Three coils of a 13.56 MHz output filter stand on a circuit board and must be screened from the rest of the amplifier. They carry about 194 V rms, more into a bad load.

With the datum on the board's top face, in the middle of the coils:
- The coils fill x ±46, y ±12, and reach 27 mm up. Keep 6 mm of air round them.
- M3 threads in the heat sink below the board: x ±62, y ±17.
- Live tracks pass under the sides that face ±y.
- The board ends at x ±68.
- An outer lid leaves 41 mm of height. Neighbours stand at y −31 and +30.
- A little cooling air flows along y and must reach the coils.
- 300 a year.

To screen the coils without touching them I fold a box, open at the bottom, from 1 mm aluminium 5052. It is laser cut, conducts well and needs no plating.

The box is 110 x 54 mm and 36 mm high. That leaves 8 mm of air between the coils and the nearest walls and top.

The two short walls go down to the board and turn outward into feet. These end at x ±67, just inside the board's edge, and take the four screws, which clamp shield and board to the sink together. The two long walls stop 3 mm above the board, so that the live tracks pass beneath.

Each long wall has 26 holes of 5 mm in two rows, 12 and 20 mm above the board, level with the coils. Air goes in on one side and out on the other. The corners stay open, which saves welding.

The model, in build123d:

```python
"""Filter shield."""

from build123d import *

THIN = 1
CLEAR = {2.5: 2.9, 3: 3.4, 4: 4.5, 5: 5.5}
AMP_W = 136
SHIELD_W = 110
SHIELD_L = 54
SHIELD_H = 36
SHIELD_GAP = 3
SHIELD_SCREWS = [(x, y) for x in (-62, 62) for y in (-17, 17)]
BLEED_D, BLEEDS = 5, [(8 * k, z) for k in range(-6, 7) for z in (12, 20)]  # a little air passes over the coils
X, Y, Z = Vector(1, 0, 0), Vector(0, 1, 0), Vector(0, 0, 1)
ORIGIN = [(0, 0)]
STANDING = (Align.CENTER, Align.CENTER, Align.MIN)


def bosses(d, span, points=ORIGIN, plane=Plane.XY, mode=Mode.ADD):
    """Cylinders between two heights over a plane."""
    with Locations(plane.offset(min(span))), Locations(*points):
        Cylinder(d / 2, max(span) - min(span), align=STANDING, mode=mode)


def holes(d, span, points=ORIGIN, plane=Plane.XY):
    bosses(d, span, points, plane, Mode.SUBTRACT)


def pad(w, h, r, span, points=ORIGIN, mode=Mode.ADD):
    """Rectangles, rounded if r is given, between two heights."""
    with BuildSketch(Plane.XY.offset(span[0])) as outline, Locations(*points):
        RectangleRounded(w, h, r) if r else Rectangle(w, h)
    extrude(outline.sketch, span[1] - span[0], mode=mode)


def flange(corner, out, up, length, height, t):
    """A square bend and its leg. corner: the middle of the outer edge, as if sharp; out: the way the flat ran."""
    with BuildSketch(Plane(corner, x_dir=out, z_dir=out.cross(up))) as section:
        with Locations((-2 * t, 2 * t)):
            Circle(2 * t)
            Circle(t, mode=Mode.SUBTRACT)
        Rectangle(2 * t, 2 * t, align=(Align.MAX, Align.MIN), mode=Mode.INTERSECT)
        with Locations((0, 2 * t)):
            Rectangle(t, height - 2 * t, align=(Align.MAX, Align.MIN))
    extrude(section.sketch, length / 2, both=True)


x, y, t = SHIELD_W / 2, SHIELD_L / 2, THIN
with BuildPart() as shield:
    pad(SHIELD_W - 4 * t, SHIELD_L - 4 * t, 0, (SHIELD_H - t, SHIELD_H))
    for s in (-1, 1):
        flange((0, s * y, SHIELD_H), Y * s, -Z, SHIELD_W - 6 * t, SHIELD_H - SHIELD_GAP, t)
        flange((s * x, 0, SHIELD_H), X * s, -Z, SHIELD_L - 6 * t, SHIELD_H - 2 * t, t)
        flange((s * (x - t), 0, 0), -Z, X * s, SHIELD_L - 6 * t, AMP_W / 2 - x, t)
    holes(CLEAR[3], (0, t), SHIELD_SCREWS)
    holes(BLEED_D, (-y, y), BLEEDS, Plane.XZ)

result = shield.part
```
